A servo's case needs a middle section that draws heat from its motor. Sizes are from the centre of the case; z is 0 at this part's underside.

1. Outside 41 x 20 mm, height 9 mm, between a moulded base and a moulded deck.
2. The motor is 15.0 mm across, at (-10.7, 0), and passes right through. It gives off 1.5 W for long periods.
3. Four 2 mm screws pass at (±18, ±7.7) and clamp the stack.
4. A 0.8 mm board lies with its top at z 1.6, from x -1.5 to 17.6. It is 17.7 wide as far as x 15.2, and 11.6 wide beyond, where it passes between two screws. The base's lip enters beside it.
5. A potentiometer 9.6 mm square hangs inside at (10.9, 0).
6. The upper half of a lead grommet sits at x 20.5: 1.6 high, neck 6.4, flange 8.0 wide and 1.5 thick.
7. The part is visible and sold in a colour.
8. Our saw cuts nothing shorter than half the section's width.
9. Yearly need: 50,000.

Heat decides the material: aluminium 6063 conducts well, extrudes easily and takes an orange anodised finish. Almost everything runs straight through the height, so one extruded section gives the 1.5 mm walls, the motor's ring and the screw channels.

The channels are 2.3 mm wide and open into the main hollow or the motor's bore, so the die needs no separate 2.3 mm core for each. The ring is extruded undersize and bored to 15.1, which leaves 0.05 mm of air round the can and a wall of 1.25.

A rebate 1.6 deep is milled from below for the board and the base's lip. It leaves a 1.0 mm outer wall and stays 1.75 from each screw's axis, so that the screws clamp on solid metal. The grommet's notch widens behind that wall, and its flange can't be pulled out.

The saw's limit makes the blank 20.5 long for a 9 mm part, and the rest is milled off.

The part in FreeCAD (millimetres):

```python
"""Band."""

import math

import FreeCAD as App
import Part
from FreeCAD import Vector

CASE_L = 41.0
CASE_W = 20.0
CASE_R = 1.5
BAND_H = 9.0
LEAD_IN = 0.3
SCREW_X = 18.0
SCREW_Y = 7.7
SCREW_CLEAR = 2.3
BAND_WALL, REBATE_WALL, REBATE_H, REBATE_R = 1.5, 1.0, 1.6, 1.7
LAND, LAND_R = 1.75, 1.2  # the rebate stays so far from each case screw, which clamps the base on solid metal
RING_T, RING_STOCK, CHANNEL_R, CHANNEL_SLIT, DIE_R = 1.3, 0.15, 2.5, 1.6, 0.4
MOTOR_X = -10.7
MOTOR_D = 15.0
MOTOR_PLAY = 0.1
MOTOR = (MOTOR_X, 0.0)
NECK_W, GROMMET_H, FLARE, FLANGE, FLANGE_T = 6.4, 2 * REBATE_H, 0.5, 0.8, 1.5

UP = Vector(0, 0, 1)


def line(a, b):
    return Part.LineSegment(Vector(*a), Vector(*b)).toShape()


def arc(a, b, c):
    return Part.Arc(Vector(*a), Vector(*b), Vector(*c)).toShape()


def rounded(corners):
    """A face with right-angled corners, each given as x, y and its radius."""
    points = [Vector(x, y, 0) for x, y, r in corners]
    arcs = []
    for i, p in enumerate(points):
        r = corners[i][2]
        back = (points[i - 1] - p).normalize()
        ahead = (points[(i + 1) % len(points)] - p).normalize()
        arcs.append((p + back * r, p + (back + ahead) * (r * (1 - math.sqrt(0.5))), p + ahead * r))
    edges = []
    for i, (a, b, c) in enumerate(arcs):
        edges += [arc(a, b, c), line(c, arcs[(i + 1) % len(arcs)][0])]
    return Part.Face(Part.Wire(edges))


def grommet_plan(at=0.0):
    """Flange, neck and flare, seen from above, with the band's outer face at x = at."""
    neck = NECK_W / 2
    half = [(-REBATE_WALL - FLANGE_T, neck + FLANGE), (-REBATE_WALL, neck + FLANGE), (-REBATE_WALL, neck), (-FLARE, neck), (0, neck + FLARE)]
    points = [Vector(at + x, -y, 0) for x, y in half] + [Vector(at + x, y, 0) for x, y in half[::-1]]
    return Part.Face(Part.makePolygon(points + points[:1]))


def mouth(at, d, z, size=LEAD_IN):
    """The cone that breaks a hole's edge at height z; the hole runs down from there."""
    return Part.makeCone(d / 2, d / 2 + size, size, Vector(*at, z - size))


def motor_space():
    """The inside of the ring, joined to the channel for the two screws at the end wall."""
    r, screw_r = MOTOR_D / 2 - RING_STOCK, SCREW_CLEAR / 2
    left, right = -SCREW_X - screw_r, -SCREW_X + screw_r
    y = math.sqrt(r**2 - (right - MOTOR_X) ** 2)
    wire = Part.Wire([
        arc((right, -y), (MOTOR_X + r, 0), (right, y)),
        line((right, y), (right, SCREW_Y)),
        arc((right, SCREW_Y), (-SCREW_X, SCREW_Y + screw_r), (left, SCREW_Y)),
        line((left, SCREW_Y), (left, -SCREW_Y)),
        arc((left, -SCREW_Y), (-SCREW_X, -SCREW_Y - screw_r), (right, -SCREW_Y)),
        line((right, -SCREW_Y), (right, -y)),
    ])
    space = Part.Face(wire).extrude(UP * BAND_H)
    corners = [e for e in space.Edges if abs(e.CenterOfMass.z - BAND_H / 2) < 0.01 and abs(e.CenterOfMass.y) < y + 0.1]
    return space.makeFillet(DIE_R, corners)


def board_space():
    """The space between the ring and the far end wall, with the slit and bore of both open screw channels."""
    wall_x, wall_y = CASE_L / 2 - BAND_WALL, CASE_W / 2 - BAND_WALL
    ring_r, screw_r = MOTOR_D / 2 + RING_T, SCREW_CLEAR / 2
    ring_x = MOTOR_X + math.sqrt(ring_r**2 - wall_y**2)
    slit = math.radians(225)
    outer = math.asin(CHANNEL_SLIT / 2 / CHANNEL_R)
    inner = math.asin(CHANNEL_SLIT / 2 / screw_r)
    side_wall = math.pi - math.asin((wall_y - SCREW_Y) / CHANNEL_R)
    end_wall = 2 * math.pi - math.acos((wall_x - SCREW_X) / CHANNEL_R)
    end_y = SCREW_Y + CHANNEL_R * math.sin(end_wall)

    def half(side):
        """The edges on one side, from the ring to the end wall."""

        def polar(r, angle):
            return (SCREW_X + r * math.cos(angle), side * (SCREW_Y + r * math.sin(angle)))

        def channel_arc(start, end):
            return arc(polar(CHANNEL_R, start), polar(CHANNEL_R, (start + end) / 2), polar(CHANNEL_R, end))

        return [
            line((ring_x, side * wall_y), polar(CHANNEL_R, side_wall)),
            channel_arc(side_wall, slit - outer),
            line(polar(CHANNEL_R, slit - outer), polar(screw_r, slit - inner)),
            arc(polar(screw_r, slit - inner), polar(screw_r, slit - math.pi), polar(screw_r, slit + inner)),
            line(polar(screw_r, slit + inner), polar(CHANNEL_R, slit + outer)),
            channel_arc(slit + outer, end_wall),
        ]

    end = line((wall_x, -end_y), (wall_x, end_y))
    ring = arc((ring_x, wall_y), (MOTOR_X + ring_r, 0), (ring_x, -wall_y))
    wire = Part.Wire(half(-1) + [end] + half(1)[::-1] + [ring])
    space = Part.Face(wire).extrude(UP * BAND_H)
    return space.makeFillet(DIE_R, [e for e in space.Edges if abs(e.CenterOfMass.z - BAND_H / 2) < 0.01])


def band_section():
    """The extrusion: a box with a ring for the motor, open toward the end wall, and an open channel for each case screw."""
    x, y = CASE_L / 2, CASE_W / 2
    case = rounded([(x, y, CASE_R), (-x, y, CASE_R), (-x, -y, CASE_R), (x, -y, CASE_R)])
    return case.extrude(UP * BAND_H).cut(motor_space()).cut(board_space())


def rebate_outline():
    """The band's rebate, a cross that leaves the four corners standing."""
    land_x, land_y = SCREW_X - LAND, SCREW_Y - LAND
    x, y = CASE_L / 2 - REBATE_WALL, CASE_W / 2 - REBATE_WALL
    quarter = [(x, land_y, REBATE_R), (land_x, land_y, LAND_R), (land_x, y, REBATE_R)]
    corners = []
    for sx, sy in ((1, 1), (-1, 1), (-1, -1), (1, -1)):
        corners += [(sx * px, sy * py, r) for px, py, r in quarter][:: sx * sy]
    return rounded(corners)


def make_band():
    band = band_section()
    # the seams of the bore and its mouth lie in the open side of the ring
    centre = Vector(*MOTOR, 0)
    bore = Part.makeCylinder((MOTOR_D + MOTOR_PLAY) / 2, BAND_H, centre)
    band = band.cut(bore.rotated(centre, UP, 180))  # bored to take the motor's heat
    band = band.cut(rebate_outline().extrude(UP * REBATE_H))  # for the board and the base's lip
    band = band.cut(grommet_plan(CASE_L / 2).extrude(UP * (GROMMET_H / 2)))  # notch for the grommet
    band = band.cut(mouth(MOTOR, MOTOR_D + MOTOR_PLAY, BAND_H).rotated(centre, UP, 180))
    return band.removeSplitter()


result = make_band()
Part.show(result)
```
